This shell roofs a small quadcopter and locks its four arm hinges; 100,000 a year. Sizes are x from the middle, y aft of the rotors' centre, z above the floor, in mm. Its rim lies at z 49.2 ahead of y -62.8, 46 to y -15, 35.2 to y 10, and 21.5 behind. Hinge posts at (±22.3, ±30.5) have 3.25 mouths from z 43 to 45.6 in front, 18.5 to 21.1 behind. Springs push each arm's knuckle up with 15 N, to z 45.8 and 21.3, and thrust tips up the arms, splayed 30° fore and aft. Nose seats lie at (±13.4, -63) and (±21.7, -53), z 45. All have 1.7 screw passages from below. An 8.6 button at (0, -12.8) with a 10.8 flange up to z 49.1, a 4.6 x 23.8 light window at y 9.6, and a sensor's foam pad at (-9, -8.5), top z 41.8, need room. A 28.4 wide battery leaves aft below z 32.7. Inboard of the front arms' stops, the roots of their two detent leaves rise to z 48.2 outboard of x ±14.8, from y -16 to -13, and need a brace on the inner side.

The shell is a cover and also one half of every hinge, so it has to reach down accurately at many points. I injection mould it in ABS with 1.1 mm walls and 1° of draft. Everything inside points down, so the mould needs no slides.

A 3.05 mm peg enters each post's mouth, with a pilot hole for a 1.4 mm screw from below. Two ribs that cross at the peg come down on the knuckle. The longer one lies along the open arm, because thrust tips the arm that way. Four bosses do the same screw duty at the nose.

A collar with a 9.0 mm bore guides the button with 0.2 mm all round, and its rim is flared by 0.4 mm to lead the button in. A small tube presses the foam round the sensor and leaves the middle open. Ears at the tail slope outward over the rear hinges, which lie 24.5 mm lower than the front ones.

The model, in CadQuery:

```python
"""Top shell."""

import math
import cadquery as cq

WALL = 1.1  # moulded shells
DRAFT = 1.0
PILOT_D = 1.15
BOSS_D = 3.2
HINGE_X, HINGE_Y = 22.3, 30.5
FRONT_Z, REAR_Z = 35, 10.5  # undersides of the arms, and lengths of the legs
SWEEP = 30
KNUCKLE_Z1 = 10.8
POST_Z = 8.0
PEG_D = 3.05
SEAM_Z = KNUCKLE_Z1 + 0.2
LEAF_BACK = -7.55
LEAF_L = 14.5
LEAF_ROOT = 3
FRONT_SEAM = FRONT_Z + SEAM_Z
REAR_SEAM = REAR_Z + SEAM_Z
DECK_Z = 35.2
PLAN = [(0, -77.6, 60), (15.2, -74.2, 0), (25.7, -62.2, 0), (27.3, -45, 60), (28, -23.7, 2), (19.4, -14.6, 0), (19, 13.4, 60), (17.4, 33, 4), (12, 47.5, 0)]
EAR_X, EAR_Y0, EAR_Y1, TAIL_Y = 28.6, 23, 37, 47
STERN = [(16.1, 3.8, 0), (16.1, 10.1, 0), (EAR_X, EAR_Y0, 2), (EAR_X, EAR_Y1, 2), (14, TAIL_Y, 0)]
EAR_ROOF = [(18.5, 35.6), (EAR_X + 1, 29.7)]
CROWN = [(-80, 50.8, 15.2, 0.5, 0.10), (-64, 52.4, 15.2, 0.8, 0.14), (-48, 53.1, 15.2, 0.9, 0.18), (-32, 53.1, 15.2, 1.0, 0.23), (-16, 52.7, 15, 1.1, 0.27),
         (0, 51.8, 14.8, 1.0, 0.31), (16, 50.5, 14.2, 0.9, 0.4), (32, 48.8, 12.8, 0.8, 0.52), (48, 45.9, 11, 0.7, 0.6)]
STEP_W, STEP_H, STEP_RUN = 2, 0.7, 13  # the shoulders lie a step under the crown, which fades toward their edge
TAIL_LEAN = 12
TAIL_Z = 35.8
TAIL_BLEND_Z, TAIL_BLEND_LEAN = 43.4, 42  # a facet blends the tail into the crown
MOUTH_Y = -62.8
MOUTH_Z1 = 49.2
WAIST_Y = -14.6
DECK_END = 10
NOSE_SCREWS, NOSE_SCREW_Z = [(13.4, -63), (21.7, -53)], 45
BUTTON_Y = -12.8
BUTTON_D = 8.6
COLLAR_D = 11.2
COLLAR_Z = 49.6
EAR_GROOVES = (27.8, 30.6)
WINDOW_Y, WINDOW_L, WINDOW_W = 9.6, 24, 4.8
BOARD_T = 0.8
PACK_Z1 = 32.7
TUNNEL_X = 14.5
MAIN_Z = 38
MAIN_TOP = MAIN_Z + BOARD_T
BAROMETER_AT, FOAM_W, FOAM_T = (-9, -8.5), 6, 3
ALONG_Y = "XZ"  # outlines in x and z; depth runs toward -y
ALONG_X = "YZ"  # outlines in y and z
SIDES = (1, -1)


def tan(degrees):
    return math.tan(math.radians(degrees))


def polar(r, degrees, about=(0, 0)):
    return about[0] + r * math.cos(math.radians(degrees)), about[1] + r * math.sin(math.radians(degrees))


def both(half):
    """A whole outline from its +x half."""
    return [*half, *[(-c[0], *c[1:]) for c in reversed(half) if c[0]]]


def pairs(*places):
    return [(s * x, y) for x, y in places for s in SIDES]


def span(x0, x1, y0, y1):
    return [(x0, y0), (x1, y0), (x1, y1), (x0, y1)]


def centred(w, h, x=0, y=0):
    return span(x - w / 2, x + w / 2, y - h / 2, y + h / 2)


def outline(workplane, corners, r=0, grow=0):
    """A closed wire through corners (x, y) or (x, y, radius), grown all round."""
    points = [cq.Vector(*c[:2]) for c in corners]
    sense = math.copysign(1, sum(a.cross(b).z for a, b in zip(points, points[1:] + points[:1])))
    ends = []
    for k, (p, c) in enumerate(zip(points, corners)):
        a, b = (p - points[k - 1]).normalized(), (points[(k + 1) % len(points)] - p).normalized()
        turn, radius = math.atan2(a.cross(b).z, a.dot(b)), c[2] if len(c) > 2 else r
        p = p + cq.Vector(a.y + b.y, -a.x - b.x) * (sense * grow / (1 + a.dot(b)))
        run = 0
        if radius:
            run = max(radius + grow * math.copysign(1, turn * sense), 0.2) * math.tan(abs(turn) / 2)
        ends.append((p - a * run, p + b * run, run))
    drawn = workplane.moveTo(ends[-1][1].x, ends[-1][1].y)
    for a, b, run in ends:
        drawn = drawn.lineTo(a.x, a.y)
        if run:
            drawn = drawn.tangentArcPoint((b.x, b.y), relative=False)
    return drawn.close()


def block(corners, start, end, r=0, grow=0, draft=DRAFT, plane="XY", to=None):
    """An outline drawn out from start to end, narrowing by the draft, or running into the outline `to`."""
    near = outline(cq.Workplane(plane).workplane(offset=start), corners, r, grow)
    if not draft and not to:
        return near.extrude(end - start)
    top = cq.Workplane(plane).workplane(offset=end)
    far = outline(top, to, r, grow) if to else outline(top, corners, r, grow - abs(end - start) * tan(draft))
    return cq.Workplane(obj=cq.Solid.makeLoft([near.val(), far.val()], True))


def pins(places, d, start, end, draft=0.6):
    """Round bosses or holes, of diameter d at the start and narrower at the end."""
    way, length = math.copysign(1, end - start), abs(end - start)
    return cq.Workplane().newObject([
        cq.Solid.makeCone(d / 2, d / 2 - length * tan(draft), length, cq.Vector(x, y, start), cq.Vector(0, 0, way))
        for x, y in places
    ])


def pilots(places, z, depth):
    """Holes for self-tapping screws that enter at z."""
    return pins(places, PILOT_D, z, z + depth)


def turned(points, degrees):
    return [polar(y, degrees + 90, polar(x, degrees)) for x, y in points]


def at_hinge(points, sx, sy):
    """Points about the front left hinge, carried to the hinge on the sides sx, sy."""
    return [(sx * (HINGE_X + x), sy * (HINGE_Y - y)) for x, y in points]


HINGES = [(sx, sy, FRONT_Z if sy < 0 else REAR_Z) for sy in (-1, 1) for sx in SIDES]
FRONT_HINGES, REAR_HINGES = pairs((HINGE_X, -HINGE_Y)), pairs((HINGE_X, HINGE_Y))


def crown(drop=0):
    """All that lies under the domed top."""
    sections = []
    for y, top, ridge, fall, slope in CROWN:
        z, far = top - drop - fall, 34
        sections.append(
            cq.Workplane(ALONG_Y, origin=(0, y, 0))
            .moveTo(-ridge, z)
            .threePointArc((0, top - drop), (ridge, z))
            .lineTo(far, z - slope * (far - ridge))
            .lineTo(far, 5)
            .lineTo(-far, 5)
            .lineTo(-far, z - slope * (far - ridge))
            .close()
            .val()
        )
    return cq.Workplane(obj=cq.Solid.makeLoft(sections))


def shoulder_step(side, drop):
    sections = []
    for y, top, ridge, fall, slope in CROWN:
        steps = [(-STEP_W / 2, STEP_H / 2), (STEP_W, -STEP_H), (STEP_RUN + 3, 0.2), (STEP_RUN + 3, 9), (-STEP_W / 2, 3)]
        points = [(side * (ridge - 0.3 + x), top - drop - fall + z - slope * (x - 0.3)) for x, z in steps]
        sections.append(cq.Workplane(ALONG_Y, origin=(0, y, 0)).polyline(points).close().val())
    return cq.Workplane(obj=cq.Solid.makeLoft(sections))


def canopy(inset=0):
    """The top shell's hull and the two ears over the rear hinges; with an inset, the room in them."""
    low = REAR_SEAM - (6 if inset else 0)
    ears = block(both([(15, 9), *STERN[2:4], (STERN[4][0], TAIL_Y, 0)]), low, 38, grow=(REAR_SEAM - low) * tan(DRAFT) - inset)
    ears = ears.intersect(block(both([(EAR_X + 1, 5), *EAR_ROOF[::-1]]), -60, 0, grow=-inset, draft=0, plane=ALONG_Y))

    hull = block(both(PLAN), low, 56, grow=(FRONT_SEAM - low) * tan(DRAFT) - inset).intersect(crown(inset))
    tail = TAIL_Y - 0.4
    blend = tail - (TAIL_BLEND_Z - TAIL_Z) * tan(TAIL_LEAN)
    behind = [(tail, 0), (tail + 9, 0), (tail + 9, 60), (blend - (60 - TAIL_BLEND_Z) * tan(TAIL_BLEND_LEAN), 60), (blend, TAIL_BLEND_Z), (tail, TAIL_Z)]
    hull = hull.cut(block(behind, -40, 40, grow=inset, draft=0, plane=ALONG_X))
    if not inset:
        top = [e for face in hull.faces().vals() if face.normalAt().z > 0.7 for e in face.Edges()]
        rim = [e for e in top if sum(e.isSame(other) for other in top) == 1]
        hull = hull.newObject(rim).fillet(1.1)
    for side in SIDES:
        hull = hull.cut(shoulder_step(side, 1.1 * inset))
    return hull.union(ears)


def seam_line():
    """The joint between the shells, seen from the side: y, z."""
    return [(-110, MOUTH_Z1), (MOUTH_Y, MOUTH_Z1), (MOUTH_Y + 0.2, FRONT_SEAM), (WAIST_Y - 0.3, FRONT_SEAM), (WAIST_Y + 0.3, DECK_Z), (DECK_END, DECK_Z), (DECK_END + 2.5, REAR_SEAM), (80, REAR_SEAM)]


inside = cq.Workplane()
for sx, sy, z in HINGES:  # a peg for each post, and ribs that the knuckle bears on; the long one lies along the open arm
    centre = at_hinge([(0, 0)], sx, sy)
    inside = inside.union(pins(centre, PEG_D, z + POST_Z + 0.3, z + POST_Z + 17, draft=-0.6))
    inside = inside.union(pins(centre, PEG_D, z + POST_Z + 0.3, z + POST_Z, draft=45))
    for rib in (span(-4.2, 7.5, -0.8, 0.8), centred(1.6, 9.2)):
        inside = inside.union(block(at_hinge(turned(rib, -SWEEP), sx, sy), z + SEAM_Z + 14, z + KNUCKLE_Z1, draft=0.6))
inside = (
    inside.union(pins(pairs(*NOSE_SCREWS), BOSS_D + 0.2, NOSE_SCREW_Z + 9, NOSE_SCREW_Z))
    .union(pins([(0, BUTTON_Y)], COLLAR_D, 54, COLLAR_Z))  # guides the button
    .union(pins([BAROMETER_AT], FOAM_W - 0.6, 54, MAIN_TOP + FOAM_T))  # presses the foam over the barometer
    .cut(pins([BAROMETER_AT], FOAM_W - 2.4, MAIN_TOP + FOAM_T, 54))
)
for side in SIDES:  # braces behind the front stops and leaf roots
    brace = span(LEAF_BACK - 4.5, LEAF_BACK + 0.05, LEAF_L + 1.6, LEAF_L + LEAF_ROOT)
    inside = inside.union(block(at_hinge(brace, side, -1), 54, FRONT_SEAM, draft=0.6))
inside = inside.intersect(canopy(WALL / 2))

shell = (
    canopy()
    .cut(canopy(WALL))
    .cut(block([*seam_line(), (80, -20), (-110, -20)], -70, 70, draft=0, plane=ALONG_X))
    .cut(block(both([(TUNNEL_X + 1.1, 15), (TUNNEL_X + 0.1, PACK_Z1 + 0.4)]), -80, -40, draft=0, plane=ALONG_Y))  # battery opening
    .union(inside)
    .cut(cq.Workplane(origin=(0, BUTTON_Y, COLLAR_Z)).circle((BUTTON_D + 0.4) / 2).extrude(54 - COLLAR_Z))
    .cut(pins([(0, BUTTON_Y)], BUTTON_D + 0.4 + 2 * 0.4, COLLAR_Z, COLLAR_Z + 0.5, 45))
)
for x, y in pairs(*[(EAR_X + 0.5, y) for y in EAR_GROOVES]):
    shell = shell.cut(block(centred(1.4, 1, x, y), REAR_SEAM, 33, to=centred(1.8, 1.2, x, y)))
shell = (
    shell.cut(block(centred(WINDOW_W, WINDOW_L, 0, WINDOW_Y), 45, 56, r=WINDOW_W / 2 - 0.1, draft=0))
    .cut(pilots(FRONT_HINGES, FRONT_Z + POST_Z, 5.5))
    .cut(pilots(REAR_HINGES, REAR_Z + POST_Z, 6.5))
    .cut(pilots(pairs(*NOSE_SCREWS), NOSE_SCREW_Z, 4.5))
)

result = shell
```
